- A metal insert that takes a propeller blade's pull, 6.1 kN, from the moulded root to its pivot.
- Datum: the pivot; x runs along the blade.
- Pivot: a steel sleeve, 11.96 mm across, on which the blade also folds.
- The insert lies in the middle of a glass-filled nylon root, 13 mm thick. In plan the root is round, 15.3 mm in radius, with straight flanks to x = 12. It then tapers to x = 37, where it spans y -8 to 4.
- The nylon may be no thicker than 4.5 mm over the insert's faces.
- The mould must hold the insert in place and at the right angle.
- Two in each propeller, 6,000 a year.

Nylon alone would creep round a loaded pivot, so the pull goes into aluminium first. A 5 mm plate leaves 4 mm of nylon on each face. The ring has a radius of 12 mm round a 12.05 mm bore, so 60 mm² carry the pull at 102 MPa, about a fifth of what 7075-T6 yields at.

The nylon holds the insert in two ways. It wraps behind the ring, which offers 24 × 5 mm, and it fills two 6 mm holes in the tang. Together that is 180 mm², or 34 MPa on the nylon. The tang follows the root's taper out to x = 30.

A mould pin in the bore centres the insert, and a 3 mm hole beside the bore takes a second pin that sets its angle. The flat outline suits water-jet cutting. A laser would leave fine cracks in the melted edge of 7075, and these could grow with every run-up until the ring lets the blade go. Bore and pin hole are finished in a jig, and anodising gives the nylon a key.

The model, in FreeCAD:

```python
"""Blade eye."""

import FreeCAD as App
import Part
from FreeCAD import Vector

FLANK_L = 12
SLEEVE_D = 12
SHANK_END = (-8, 4)
BLADE_EYE_R, BLADE_EYE_T, BLADE_EYE_BORE, TANG_L = 12, 5, SLEEVE_D + 0.05, 30
TANG_KEYS, TANG_KEY_D = [(14.5, -0.5), (23.5, -1.5)], 6
TANG_PIN, TANG_PIN_D = (8.5, -6.5), 3   # a pin of the mould clocks the eye


def blade_eye_outline():
    z = -BLADE_EYE_T / 2
    arc = Part.Arc(Vector(0, BLADE_EYE_R, z), Vector(-BLADE_EYE_R, 0, z), Vector(0, -BLADE_EYE_R, z))
    points = [(0, -BLADE_EYE_R), (FLANK_L / 2, -BLADE_EYE_R), *[(TANG_L, y) for y in SHANK_END], (FLANK_L / 2, BLADE_EYE_R), (0, BLADE_EYE_R)]
    flanks = Part.makePolygon([Vector(x, y, z) for x, y in points])
    return Part.Face(Part.Wire([arc.toShape()] + flanks.Edges))


def hole(x, y, d):
    return Part.makeCylinder(d / 2, 2 * BLADE_EYE_T, Vector(x, y, -BLADE_EYE_T))


eye = blade_eye_outline().extrude(Vector(0, 0, BLADE_EYE_T))
# the upright edges of the tang are the ones centred on mid-thickness
corners = [e for e in eye.Edges if abs(e.CenterOfMass.z) < 0.01 and e.CenterOfMass.x > 1]
eye = eye.makeFillet(4, corners)

holes = [hole(0, 0, BLADE_EYE_BORE)]
holes += [hole(x, y, TANG_KEY_D) for x, y in TANG_KEYS]
holes.append(hole(*TANG_PIN, TANG_PIN_D))
eye = eye.cut(holes)

result = eye
Part.show(result)
```
